Bottom plate of a wood stove's firebox, which also passes its air. Datum: middle of the front edge, x right, y rearward, in mm.

- Fits between walls 524 apart and 378 front to back; the rear corners have 5 inside radius.
- An ash pipe, 76 outside, passes at (0, 154).
- An air duct, 74 × 24 inside, stands on it at (0, 363) and needs 1,100 mm² or more.
- A flat damper slides on the underside, pivoting at (75, 28). Shut, it covers x −80 to 75, y 4 to 52; its left end swings 22° rearward to open. Give it 1,500 mm² open and 5 mm of lap shut. Its bleed hole sits at (−25, 21) when shut.
- Bushes at the pivot and at (43, 28) are clamped from below by M4 × 20 screws through 15 mm; nothing above can be reached.
- Carries 38 kg of bricks and logs between supports at x = ±216.
- 1,500 a year.

The plate must be a flat bearing face for the damper, a thread for its bushes and a weldable part of the box, so it is 5 mm S235, laser cut and painted after welding. The screws have 5 mm left beyond their bushes, so they end flush with the top. That gives about seven turns of M4 and needs no nut above.

The front port is 90 × 22 mm at (−25, 21). Shut, the damper laps it by 6 mm at the front and 10 mm at the left end. Because the damper swings rearward, a port near its front edge clears soonest; about 1,900 mm² opens. The rear port, 72 × 18 mm, gives 1,290 mm² inside the duct.

The ash pipe's hole is 76.4 mm, a close fit for welding. The rear corners are rounded 5 mm to follow the walls.

Across the middle, the holes leave about 262 mm of width. The load gives 380 × 432 / 8 = 20,500 N mm, or 19 MPa.

The part in CadQuery (millimetres):

```python
"""Floor. The origin lies on the underside, 190 mm behind the middle of the front edge."""

import cadquery as cq

BOX_X = 267
BOX_FRONT = -195
BOX_BACK = 193
WALL = 5
IN_X, IN_FRONT, IN_BACK = BOX_X - WALL, BOX_FRONT + WALL, BOX_BACK - WALL
CHUTE_Y = -36
CHUTE_D = 76
DAMPER_AT = cq.Vector(75, -162)
PORT = (90, 22)
PORT_AT = cq.Vector(-100, -7)
STOP_R = 32
REAR_PORT = (72, 18)
REAR_PORT_Y = 170

port = (
    cq.Workplane("XY", origin=(DAMPER_AT + PORT_AT).toTuple())
    .rect(*PORT)
    .extrude(WALL)
    .edges("|Z")
    .fillet(3)
)
rear_port = (
    cq.Workplane("XY", origin=(0, REAR_PORT_Y, 0))
    .rect(*REAR_PORT)
    .extrude(WALL)
    .edges("|Z")
    .fillet(3)
)

floor = (
    cq.Workplane("XY")
    .center(0, (IN_FRONT + IN_BACK) / 2)
    .rect(2 * IN_X, IN_BACK - IN_FRONT)
    .extrude(WALL)
    .edges("|Z")
    .edges(">Y")
    .fillet(WALL)
    .faces(">Z")
    .workplane(origin=(0, 0, WALL))
    .pushPoints([(0, CHUTE_Y)])
    .hole(CHUTE_D + 0.4)
    .pushPoints([DAMPER_AT, DAMPER_AT - cq.Vector(STOP_R, 0)])
    .hole(4)  # M4
    .cut(port)
    .cut(rear_port)
)

result = floor
```
